Technicians pull a 1 kg power supply out of a server by this part, with two fingers.
- Seat: a flat steel panel over a 40 mm fan. Datum: the fan's axis on the panel's outer face.
- Fixing points: the four fan screws, 3.9 mm, on a 32 mm square, with heads 7.4 mm across.
- The air opening, 32 mm across its flats, must stay clear. Warm air blows out through it.
- A lamp hole, 3.5 mm across, 23.9 mm to one side and 9.4 mm up, must stay visible.
- Pull: 100 N straight out.
- Finger room at least 30 mm wide and 24 mm deep.
- No more than 40 mm out from the panel.
- Flame-retardant; 300,000 a year.

With 100 N on a slender loop in warm air, I choose glass-filled nylon, PA6-GF30 V0, injection moulded in one piece.

The loop's bar is 4.4 x 7 mm. Taken as simply supported over 39.4 mm it carries 100 x 39.4 / 4 = 985 N·mm; with its rounded edges that is about 48 MPa, roughly half of what the moist material bears. Inside there is room 35 mm wide and 27 mm deep, and the loop ends 31.5 mm from the panel.

Each leg stands on a foot that reaches up and down to two fan screws. Between the screws the foot begins 16 mm from the axis, at the edge of the air opening, and ends at 21.9 mm, just short of the lamp hole. It is 3.4 mm thick in the middle and thins to 1.9 mm near the screws, as the bending does: 25 N x 12.5 mm beside the leg gives about 36 MPa. Edges that fingers touch are rounded 1.2 mm.

CAD program (OpenSCAD, mm):

```openscad
// Handle.

$fn = 96;

L = 190.5;
FAN_END = 195.5;
FAN = 40;
FAN_PITCH = 32;
FAN_SCREW_HOLE = 4.2;
HANDLE_SPAN = 39.4;
HANDLE_OUT = 36.5;
HANDLE_T = 4.4;
HANDLE_H = 7;
HANDLE_FOOT = [[1.8, 21], [1.9, 12], [3.4, 0]];  // its thickness at a distance from the middle

leg = HANDLE_SPAN / 2;
out = L + HANDLE_OUT - FAN_END - HANDLE_T / 2;
bend = 6 + HANDLE_T / 2;  // radius at the middle of the bar

foot_in = FAN_PITCH / 2;
foot_out = leg + HANDLE_T / 2;
foot_middle = (foot_in + foot_out) / 2;

eps = 0.01;

module rounded_rect(size, r) {
    offset(r = r) offset(delta = -r) square(size, center = true);
}

module handle_foot_profile() {
    half = concat([[-20, HANDLE_FOOT[0][1]]], HANDLE_FOOT);
    polygon(concat(half, [for (i = [len(half) - 2 : -1 : 0]) [half[i][0], -half[i][1]]]));
}

module screws(d) {
    for (x = [-1, 1], y = [-1, 1])
        translate([x, y] * FAN_PITCH / 2) circle(d = d);
}

module feet() {
    intersection() {
        rotate([-90, 0, 0])
            linear_extrude(HANDLE_T)
                difference() {
                    union() {
                        for (x = [-foot_middle, foot_middle])
                            translate([x, 0]) rounded_rect([foot_out - foot_in, FAN_PITCH], 1.5);
                        screws(2 * 3.7);
                    }
                    screws(FAN_SCREW_HOLE);
                }
        rotate([90, 0, 90])
            linear_extrude(2 * FAN, center = true) handle_foot_profile();
    }
}

module bar_section() {
    rounded_rect([HANDLE_T, HANDLE_H], 1.2);
}

module loop() {
    for (side = [0, 1])
        mirror([side, 0, 0]) {
            translate([leg, 0, 0])
                rotate([-90, 0, 0])
                    linear_extrude(out - bend + eps) bar_section();
            translate([leg - bend, out - bend, 0])
                rotate_extrude(angle = 90)
                    translate([bend, 0]) bar_section();
        }
    translate([0, out, 0])
        rotate([90, 0, 90])
            linear_extrude(2 * (leg - bend + eps), center = true) bar_section();
}

union() {
    feet();
    loop();
}
```
